- Holds apart the inner rings of the two ball bearings in a drone's lift motor, so that the screw which clamps the shaft does not press through the balls.
- The bearings are 6001: 12 mm bore, inner ring about 17 mm outside.
- They sit against shoulders in an aluminium housing. Their facing sides are 17 mm apart.
- A 12 mm shaft passes through, and the part turns with it at up to 4,200 rpm.
- Clamping force along the axis: about 3 kN.
- The motor warms by some 60 K in work.
- It must not touch the outer rings or the housing, whose bore here is 26 mm.
- Needed: 6,000 a year, six to an aircraft.

Length is what matters here: 17 mm, the same as between the housing's shoulders. If it is shorter, the balls are loaded as soon as the screw is tight.

I choose 6061-T6 because the housing is aluminium too, and both grow alike. A steel spacer would end up about 0.01 mm short after 60 K of warming.

The outside is 15 mm, so the end faces bear only on the inner rings. The bore is 12.2 mm and slips over the shaft. That leaves a 1.4 mm wall with 60 mm² of area, and 3 kN gives 50 MPa, far below yield.

Drawn tube is close to this shape already. It is bored, faced and parted off on the lathe, which keeps the ends square.

CAD program (build123d, mm):

```python
"""Bearing spacer."""

import functools
from build123d import *

CARRIER_Z = (11, 19, 44)
MOTOR_BEARING = (12, 28, 8)  # 6001
SPACER_D, SPACER_BORE = 15, 12.2
ADD = Mode.ADD
FRONT = Plane.XZ  # sketch (x, z); its normal is -Y
piece = functools.cache


def anticlockwise(points):
    area = sum(a[0] * b[1] - a[1] * b[0] for a, b in zip(points, [*points[1:], points[0]]))
    return list(points) if area > 0 else list(points)[::-1]


def oblong(x0, x1, y0, y1):
    return [(x0, y0), (x1, y0), (x1, y1), (x0, y1)]


def polygon(points, radius=0):
    with BuildSketch() as sketch:
        Polygon(*anticlockwise(points), align=None)
        if radius:
            fillet(sketch.vertices(), radius)
    return sketch.sketch


def turn(profile, mode=ADD, on=Plane.XY, arc=360, corners=0):
    """Revolves a profile of (radius, height) about the normal of a plane."""
    revolve(on * (FRONT * polygon(profile, corners)), Axis(on.origin, on.z_dir), arc, mode=mode)


def ring(bore, outside, start, end, mode=ADD, on=Plane.XY):
    turn(oblong(bore / 2, outside / 2, start, end), mode, on)


BEARING_WIDE = MOTOR_BEARING[2]
SPACER_Z = (CARRIER_Z[0] + BEARING_WIDE, CARRIER_Z[2] - BEARING_WIDE)


@piece
def make_bearing_spacer():
    """Stands between the inner rings, so that the shaft screw does not clamp through the balls."""
    with BuildPart() as spacer:
        ring(SPACER_BORE, SPACER_D, *SPACER_Z)
    return spacer.part


result = make_bearing_spacer()
```
